Piston and upper rod of a prosthetic knee's damper, with a rotary valve inside. 2000 a year. Heights are from the piston's middle, upward; angles are about the axis.

- Bore 27 mm; seal 27 × 22.1 × 2.2 at 0. Upper cap: 12 mm rod.
- Rod head: M9 × 0.75, seated at 70.3, ending at 76.8, 15 N m.
- Valve rotor: 19.97 mm, from -5.9 to 5.9. It needs opposed 2 mm ports at 3.3 (-58.5°, 121.5°) and -3.3 (-43.5°, 136.5°), and a 2 × 6 stop pin from 4 at 30°, radius 7.7.
- Its 3 mm spindle runs up through the rod, with a lip seal 5.9 × 2.1 and, from 63.8, a 5 mm coupling.
- Lower rod: M22 × 0.75, from -13 to -7.7, 25 N m.
- Four 3 × 7 valve cartridges, pressed in above the rotor.

Loads: 8.3 kN push, 2.8 kN pull. No tool may touch sealing faces.

Ports and stop pin must keep their angle to each other, so rod and hollow piston are one piece and no thread comes between them. It is turned from 42CrMo4, drilled in one jig, and ground with piston and rod true to each other; the rod is then chromed.

The rotor runs in a 20 mm bore. Its roof, from 6 to 13 mm, is as thick as the cartridges are long. They stand at the stop pin's radius, at 75°, 120°, 210° and 300°.

Outside, lands of 26.8 mm flank the seal. Beyond them the piston drops to 25.5 mm, which lets oil reach the ports all round.

The rod's bore is 3.1 mm round the spindle up to 22 mm, then 5.5 mm for the coupling. Its section still has 89 mm², so 8.3 kN gives 93 MPa. The push passes through the shoulder at 70.3 mm and not the small thread.

Flats 22 mm apart, on the piston's top end, take the spanner away from the seals.

The part in FreeCAD (millimetres):

```python
"""Piston rod."""

import math
import FreeCAD as App
import Part
from FreeCAD import Vector


def polar(radius, angle):
    return radius * math.cos(math.radians(angle)), radius * math.sin(math.radians(angle))


LEAD = 0.4  # lead-in chamfer
DOWEL_TIGHT = 0.02
BORE = 27
ROD_D = 12
YOKE_END = -44.8
PLATE_T = 1.2
PISTON_FLATS = 22
PISTON_FLATS_Z = 7.5
ROD_THREAD = 9
RELIEF = 1.3
SEAL_LEAD = 1.5
HEAD_FACE = YOKE_END - PLATE_T
ROD_TOP = HEAD_FACE - 2
HEAD_END = HEAD_FACE - 8.5
GLIDE_W, GLIDE_DEPTH = 2.2, 2.45  # groove of the piston's PTFE glide ring
PISTON_MID, PISTON_HALF, PISTON_PLAY, DRUM_D, DRUM_BORE, DRUM_THREAD, CAVITY, CAP_SEAT = -124.8, 13, 0.1, 25.5, 20, 22, 12, 7.7
ROD_END, ROD_SHOULDER, ROD_BORE, ROD_FLOOR, JOURNAL_D, SEAL_WELL = ROD_TOP - PISTON_MID, HEAD_END - PISTON_MID, 5.5, 22, 3.1, (2.95, 2.4)
DRUM_HALF = [(BORE / 2 - GLIDE_DEPTH, GLIDE_W / 2), (BORE / 2 - PISTON_PLAY, GLIDE_W / 2), (BORE / 2 - PISTON_PLAY, GLIDE_W), (DRUM_D / 2, GLIDE_W), (DRUM_D / 2, PISTON_HALF)]
PISTON_ROD = [(DRUM_BORE / 2, CAVITY / 2), (DRUM_BORE / 2, -CAP_SEAT), (DRUM_THREAD / 2 + 0.1, -CAP_SEAT), (DRUM_THREAD / 2 + 0.1, -CAP_SEAT - RELIEF),
              (DRUM_THREAD / 2, -CAP_SEAT - RELIEF), (DRUM_THREAD / 2, -PISTON_HALF), *((r, -z) for r, z in DRUM_HALF[::-1]), *DRUM_HALF, (ROD_D / 2, PISTON_HALF),
              (ROD_D / 2, ROD_SHOULDER - SEAL_LEAD), (ROD_D / 2 - LEAD, ROD_SHOULDER), (ROD_THREAD / 2 - 0.5, ROD_SHOULDER), (ROD_THREAD / 2 - 0.5, ROD_SHOULDER + RELIEF),
              (ROD_THREAD / 2, ROD_SHOULDER + RELIEF), (ROD_THREAD / 2, ROD_END - 0.5), (ROD_THREAD / 2 - 0.5, ROD_END), (ROD_BORE / 2, ROD_END), (ROD_BORE / 2, ROD_FLOOR),
              (JOURNAL_D / 2, ROD_FLOOR), (JOURNAL_D / 2, CAVITY / 2 + SEAL_WELL[1]), (SEAL_WELL[0], CAVITY / 2 + SEAL_WELL[1]), (SEAL_WELL[0], CAVITY / 2)]
CHECK_D, CHECK_R, CHECK_TIGHT, STOP_PIN_AT = 3, 7.7, 0.02, 30
CARTRIDGES = [polar(CHECK_R, STOP_PIN_AT + a) for a in (0, 90, 180, 270)]  # the first place takes the stop pin, the other three a cartridge each
UPPER_RELIEF = polar(CHECK_R, STOP_PIN_AT + 45)
PORT_D = 2
PORT_Z = 3.3
PORT_PAIRS = ((PORT_Z, -58.5), (-PORT_Z, -43.5))  # straightening, bending: height and angle
STOP_PIN_D = 2
STOP_PIN_L = 6
STOP_PIN_END = 4


def outline(corners):
    points = [Vector(r, 0, z) for r, z in corners]
    return Part.Face(Part.makePolygon([*points, points[0]]))


def drilled(shape, at, along, d, depth):
    return shape.cut(Part.makeCylinder(d / 2, depth, Vector(*at), Vector(*along)))


PORTS = [(z, angle + across) for z, angle in PORT_PAIRS for across in (0, 180)]  # opposed, so that the rotor bears no side load

rod = outline(PISTON_ROD).revolve(Vector(0, 0, 0), Vector(0, 0, 1), 360)
rod = drilled(rod, (*CARTRIDGES[0], STOP_PIN_END), (0, 0, 1), STOP_PIN_D - DOWEL_TIGHT, STOP_PIN_L + 1)
for x in (-PISTON_FLATS / 2 - BORE, PISTON_FLATS / 2):
    rod = rod.cut(Part.makeBox(BORE, BORE, PISTON_HALF, Vector(x, -BORE / 2, PISTON_FLATS_Z)))
for x, y in (UPPER_RELIEF, *CARTRIDGES[1:]):
    rod = drilled(rod, (x, y, 0), (0, 0, 1), CHECK_D - CHECK_TIGHT, PISTON_HALF)
for z, angle in PORTS:
    rod = drilled(rod, (0, 0, z), (*polar(1, angle), 0), PORT_D, BORE)

result = rod.removeSplitter()
Part.show(result)
```
